- Transmits the drive force of a prosthetic thumb: it sits on one end of a cross pin and slides in a slot as the thumb bends.
- Pin: 4 mm, hardened steel. The part must stay on it without other fixings.
- Slot: in a hard stainless cheek 2 mm thick, 6.1 mm wide and 7.8 mm long, corners of 1.1 mm radius. Travel is about 0.9 mm each way and back in every bend.
- The end of the slot also stops the thumb, through this part.
- Load: 40 N on the thumb's pad, 102 mm from its pivot, against a 9 mm drive arm, shared by two: about 227 N across the slot.
- Greased, inside a rubber boot.
- 400 a year.

A bare pin would touch the slot's flank along a line and wear it. A flat-sided shoe spreads the load. Mine is 6.5 mm along the slot and 6 mm across, with 1.2 mm corners, so 4.1 mm of flat bears on 2 mm of cheek: 227 / 8.2 is about 28 MPa. Phosphor bronze stands that on hard stainless when greased, and it is the cheaper half to replace.

Across the slot there is 0.1 mm of play, which covers the slight spreading when the shoe is pressed onto its pin. The bore is 3.98 mm for that press fit.

The shoe is 3 mm thick, 1 mm more than the cheek, so it bears over the cheek's full thickness and has a longer hold on the pin. I face and ream the end of a bar, mill the outline round the bore and part the shoe off. Bore and flanks are then true to each other, and tumbling takes off the burrs.

The model, in FreeCAD:

```python
"""Thumb shoe."""

import FreeCAD as App
import Part
from FreeCAD import Vector

PIN_GRIP = 0.02  # dowels are m6, and are pressed into holes from an undersize reamer
SHOE = (6.5, 6)
SHOE_T = 3
SHOE_CORNER = 1.2
THUMB_PIN_D = 4


def make_thumb_shoe():
    """One on each end of the cross pin. Their flanks bear on the cheeks with 28 MPa under 40 N on the thumb's pad."""
    length, width = SHOE
    shoe = Part.makeBox(length, width, SHOE_T, Vector(-length / 2, -width / 2, 0))
    corners = [e for e in shoe.Edges if e.BoundBox.ZLength > SHOE_T / 2]
    shoe = shoe.makeFillet(SHOE_CORNER, corners)
    hole = Part.makeCylinder((THUMB_PIN_D - PIN_GRIP) / 2, SHOE_T)
    return shoe.cut(hole)


result = make_thumb_shoe()
Part.show(result)
```
